- Purpose: bind the end turn of a transformer coil's outer winding, so that it can't spring outward or be thrown outward by a short circuit. There is one at the top and one at the bottom of each coil.
- The winding measures 184 x 250 mm outside, with 50 mm corners. Its end turn is a strip 8.5 mm high, flush with the coil's end.
- Measured down from the top end, the first bare tap begins at 9.4 mm and projects from the front face.
- Blocks press on the coil's ends, so nothing may stand past them.
- The neighbouring coil is 16 mm away and is bound in the same way. Cooling air rises between the two.
- Any closed loop round the coil sees 4 V.
- Insulation class 220 °C. The coil is varnished and baked after binding.
- Yearly need: 4,800.

The band is a closed ring round the core's flux, so a metal strap would be a shorted turn at 4 V. Glass tape insulates, stands the heat and hardly stretches. It is wound straight onto the coil, so it needs no buckle, and the later varnish bake bonds it to itself and to the strip.

- **Width 8 mm.** Flush with the coil's end, this covers nearly all of the 8.5 mm end turn and stops 1.4 mm short of the first tap. Tape 10 mm wide would run into the tap.
- **Build 1 mm.** Two bound coils then still have 16 - 2 = 14 mm of air between them.
- **Shape.** The band follows the winding's 184 x 250 mm outline and its 50 mm corners, so it lies on the strip all round. Taut tape presses inward only at the corners, though. On the flats between them, 84 mm long at front and rear and 150 mm at the sides, the strip's own stiffness and the varnish bond have to hold the turn.

How well it holds in a short circuit depends partly on the varnish bond, and has to be shown by a type test.

The model, in build123d:

```python
"""Coil band, about its own middle; for the top band, the coil's end is at z = 4."""

from build123d import *

LIMB = 90
STACK = 110
TUBE_T, TUBE_R, TUBE_PLAY = 2, 5, 2
LAYER, DUCT, BARRIER_T = 8, 10, 1
WEDGE_T = 5
BORE_X, BORE_Y = LIMB / 2 + TUBE_PLAY, STACK / 2 + WEDGE_T
SECONDARY_BUILD = TUBE_T
BARRIER_BUILD = SECONDARY_BUILD + 2 * LAYER + DUCT
PRIMARY_BUILD = BARRIER_BUILD + BARRIER_T
COIL_BUILD = PRIMARY_BUILD + 2 * LAYER
BAND_W, BAND_T = 8, 1


def girth(build, ducts=0):
    """Width, depth and corner radius of the coil at a build over the tube's bore, outside so many end ducts."""
    return 2 * (BORE_X + build), 2 * (BORE_Y + build + ducts * DUCT), TUBE_R + build


build = COIL_BUILD
ducts = 2
thickness = BAND_T
height = BAND_W

with BuildPart() as part:
    with BuildSketch():
        RectangleRounded(*girth(build + thickness, ducts))
        RectangleRounded(*girth(build, ducts), mode=Mode.SUBTRACT)
    extrude(amount=height / 2, both=True)

result = part.part
```
